A prosthetic gripper's drive sits on the back of a flat plate and needs a housing against knocks, dust and fingers. The datum is the motor's axis at its mounting face, 12.7 mm behind the plate. One way runs the motor, 22 mm in diameter and 33.5 mm long, whose last 13 mm are a bare rotor of 20 mm that spins, its end chamfered by 1.5 mm. The other way stands a gear case with a circuit board, 25 mm long, 11.5 mm to one side of the axis and 28.6 mm to the other, its back 11.5 mm behind the axis. A separate plate closes the far end. Wires leave the motor's side 12 mm from the axis, toward the board. On the same side, two wires from a stop switch come through the plate beside the motor, 5 and 0.6 mm from the datum and 7 and 10 mm from the axis, and three supply wires come through it beside the case, 16 mm from the datum and 30 mm from the axis. The case offers M2.5 threads in its back, 5 and 19 mm from the datum and 7 mm to the narrow side. The housing must come off without disturbing the drive. 150 a year.

A tube for the motor, a box for the case and a passage for wires make a shape that would need a costly mould, so it is sintered in PA12, tumbled and dyed black.

It slides on over the motor along the axis, which is why the motor's end is closed and the far end open. The box's side toward the plate is open too. Its rim stands 0.4 mm off the plate, and so does the tube, which is flattened there. Sintering can be 0.3 mm out over the 24 mm from the cover's seat on the case to the plate, so at least 0.1 mm is left. A fully round tube would pass the plate with only 0.1 mm, and could bear on it by 0.2 mm before the cover is home; a rim with a 0.25 mm gap could do so by 0.05 mm. The flat leaves 0.9 mm of the tube's wall.

Walls are 1.2 mm elsewhere, but thin to 1.0 mm along the box's rounded back edges and to 0.9 mm along the gallery's, as the corners inside are sharp. The tube is 25.2 mm outside, which leaves 0.4 mm round the fixed part of the motor. Its end is rounded by 10.5 mm, so nothing catches on clothes, and still clears the rotor's edge by 0.85 mm. The box's back edges are rounded by 2.5 mm.

A side gallery leads the wires past the case's corner to the board. The back is 1.8 mm thick, where two M2.5 screws hold the cover to the case.

The model, in CadQuery:

```python
"""Drive cover. x runs along the motor's axis, away from the motor, y toward the board and z toward the plate.
The motor's axis at its mounting face is at (-12, 0, -23.7), and the plate's back at z = -11."""

import cadquery as cq

M2_5 = 2.5
CLEAR = {M2_5: 2.9}  # clearance holes
GAP = 10
PLATE_T = 6
MOTOR_Z = -23.7
MOTOR_FACE = -12
CASE_END = 13
CASE_BACK = -35.2
COVER_R, COVER_NOSE, COVER_NOSE_R, COVER_WALL, COVER_BACK, COVER_EDGE, COVER_GAP = 12.6, -51.5, 10.5, 1.2, -37, 2.5, 0.25
COVER_CORNER = 3
COVER_BOX = [(-11.8, -10.2), (17, -10.2), (17, 30), (2, 30), (-11.8, 27.2)]
GALLERY, GALLERY_BACK = [(-32.5, 6), (-10, 6), (-10, 17), (-32.5, 12)], -35.5  # the way of the motor's and the switch's leads
COVER_SCREWS = [(-7, -7), (7, -7)]

PLATE_FACE = GAP / 2 + PLATE_T
RIM_GAP = 0.4  # from the plate to the rim and the tube; sintering can be 0.3 out
COVER_RIM = -PLATE_FACE - RIM_GAP


def cover_tube(less):
    """The round part of the cover, thinner by less."""
    return (
        cq.Workplane("YZ", origin=(COVER_NOSE + less, 0, MOTOR_Z))
        .circle(COVER_R - less)
        .extrude(MOTOR_FACE - COVER_NOSE - less)
        .faces("<X")
        .edges()
        .fillet(COVER_NOSE_R - less)
    )


def prism(centres, r, start, end):
    """An outline of straight runs and the arcs of radius r between them, carried along z from start to end."""
    return (
        cq.Workplane("XY", origin=(0, 0, start))
        .polyline(centres)
        .close()
        .offset2D(r)
        .extrude(end - start)
    )


above_rim = cq.Workplane("XY", origin=(0, 0, COVER_RIM)).rect(200, 200).extrude(20)
part = cover_tube(0).cut(above_rim)  # the tube's flat, toward the plate

for centres, back in ((COVER_BOX, COVER_BACK), (GALLERY, GALLERY_BACK)):
    box = prism(centres, COVER_CORNER, back, COVER_RIM).faces("<Z").edges().fillet(COVER_EDGE)
    part = part.union(box)

part = part.cut(cover_tube(COVER_WALL))
for centres, floor in ((COVER_BOX, CASE_BACK), (GALLERY, GALLERY_BACK + 1.6)):
    part = part.cut(prism(centres, COVER_CORNER - COVER_WALL, floor, -PLATE_FACE))

past_end = cq.Workplane("YZ", origin=(CASE_END - COVER_GAP, 0, 0)).rect(200, 200).extrude(20)
part = part.cut(past_end)

screw_holes = (
    cq.Workplane("XY", origin=(0, 0, COVER_BACK))
    .pushPoints(COVER_SCREWS)
    .circle(CLEAR[M2_5] / 2)
    .extrude(CASE_BACK - COVER_BACK)
)
result = part.cut(screw_holes)
```
